While a machine trains his walking, the patient leans each forearm on a padded rest and holds a grip ahead of it. The part is that padding. It sits on a flat metal plate, 52 × 136 mm with 10 mm corners, that lies along the forearm, and must come off without tools to be washed. Forearms are up to 80 mm wide and press with as much as 500 N. The arm enters from above, must not roll off sideways, and needs a low edge toward the wrist. Both arms use the same part: 240 a year.

An arm that must not roll off needs side walls, so I shape the pad as a trough rather than a flat cushion. An elliptical groove, about 83 mm across at its widest, runs its whole length and leaves 22 mm of foam over the plate.

The rim follows the arm: about 36 mm high at the wrist, rising past 60 mm along the forearm to 72 mm near the elbow, then down to about 54 mm at the end. The body widens from 58 × 142 mm at the foot, which hides the plate's edges, to about 100 mm at the top. Self-skinning foam gives a closed surface that wipes clean. The mould parts along the rim, so the flared body comes out freely. It is symmetric from side to side and fits either arm.

A foot glued to the plate would keep the pad from coming off to be washed. So I hold it with hook-and-loop tape, 50 × 120 mm, which fits within the plate's outline: one half is bonded to the plate and the other to the foot, both with waterproof adhesive. The pad peels off by hand and sits about 3 mm above the plate. The foot stays flat, so that the tape closes over its whole area.

The model, in build123d, shows the foam without its tape:

```python
"""Trough."""

from build123d import *

CUT = Mode.SUBTRACT


def slab(sketch, start, end, plane=Plane.XY, mode=Mode.ADD):
    """Extrudes a sketch between two heights over a plane."""
    extrude(plane.offset(start) * sketch, amount=end - start, dir=plane.z_dir, mode=mode)


def outline(*corners):
    """A polygon of (x, y) or (x, y, corner radius)."""
    with BuildSketch() as sketch:
        with BuildLine():
            Polyline([c[:2] for c in corners], close=True)
        make_face()
        for x, y, radius in (c for c in corners if len(c) == 3):
            fillet(sketch.vertices().sort_by_distance((x, y, 0))[0], radius)
    return sketch.sketch


def panel(width, height, radius=0, at=(0, 0)):
    with BuildSketch() as sketch:
        with Locations(at):
            RectangleRounded(width, height, radius) if radius else Rectangle(width, height)
    return sketch.sketch


TROUGH_ROWS = [(0, 58, 142, 12), (8, 78, 152, 14), (22, 90, 158, 14), (45, 96, 162, 12), (76, 100, 166, 10)]  # height, width, length, corner; the flat foot takes hook-and-loop tape, 50 x 120
TROUGH_RIM = [(-120, 28), (-86, 28), (-72, 48, 16), (18, 60, 30), (34, 72, 14), (76, 72, 14), (86, 40), (120, 40)]


def trough_body():
    with BuildPart() as body:
        loft([Plane.XY.offset(z) * panel(width, length, corner) for z, width, length, corner in TROUGH_ROWS])
    return body.part


def trough_hollow():
    """All that lies over the rim and in the groove for the forearm."""
    with BuildPart() as hollow:
        slab(outline(*TROUGH_RIM, (120, 110), (-120, 110)), -90, 90, Plane.YZ)
        with BuildSketch(Plane.XZ):
            with Locations((0, 80)):
                Ellipse(42, 58)
            Rectangle(100, 156, mode=Mode.INTERSECT)
        extrude(amount=120, both=True)
    return hollow.part


with BuildPart() as trough:
    add(trough_body())
    add(trough_hollow(), mode=CUT)

result = trough.part
```
